A 95 g pilot camera rides on four soft rubber balls above the roof of a small rover, and this part joins the balls to the roof. From the camera's centre, the roof offers four posts 5.5 mm high, with pilot holes for 2.2 mm screws at x ±15, y ±23; the balls sit at x ±12.5, y ±13, each with a neck 5 mm across and 1 mm long over a head 1.2 mm high, and the camera's lead drops through the centre in a grommet for a 9 mm hole. A carrying handle stands 20.7 mm behind the centre and the roof ends 27 mm to one side; on the other side a sintered nylon strut of the lidar's cradle passes 27.25 mm from the centre, at the sheet's height; the set is dry but dusty, and 40 are needed a year.

The balls' necks are 1 mm long, so 1 mm sheet fills them without play. The load is under 1 N, which asks little of the metal. I use 5052, laser-cut, deburred and anodised; deburring matters because a sharp edge would cut the rubber.

The outline is 40 × 53 mm with 4 mm corners. That leaves 0.7 mm to the handle and ends 0.5 mm inside the roof's edge, while each post screw still has 3.5 mm from its centre to the nearest edge. At 54 mm the sheet would end level with the roof, but it would clear the lidar's strut by only 0.25 mm, and sintered nylon can be 0.3 mm out, so the two could touch. At 53 mm the gap to the strut is 0.75 mm.

The screw holes are 2.4 mm and the ball holes 5 mm. The balls' lower heads reach 1.2 mm under the sheet and so hang free between the posts, well above the roof. A 9 mm hole in the middle takes the lead's grommet, so the lead leaves on the camera's own axis and pulls evenly on the four balls.

The model, in CadQuery:

```python
"""Damper plate."""

import cadquery as cq

LEAD_HOLE = 9
PILOT_POSTS = [(x, y) for x in (-15, 15) for y in (-23, 23)]
PILOT_DAMPERS = [(x, y) for x in (-12.5, 12.5) for y in (-13, 13)]

thickness = 1

plate = (
    cq.Workplane("XY")
    .rect(40, 53)  # 0.75 clear of the lidar's strut
    .extrude(thickness)
    .edges("|Z")
    .fillet(4)
)

holes = (
    cq.Workplane("XY")
    .pushPoints(PILOT_POSTS)
    .circle(1.2)
    .extrude(thickness)
    .pushPoints(PILOT_DAMPERS)
    .circle(2.5)
    .extrude(thickness)
    .pushPoints([(0, 0)])
    .circle(LEAD_HOLE / 2)
    .extrude(thickness)
)

result = plate.cut(holes)
```
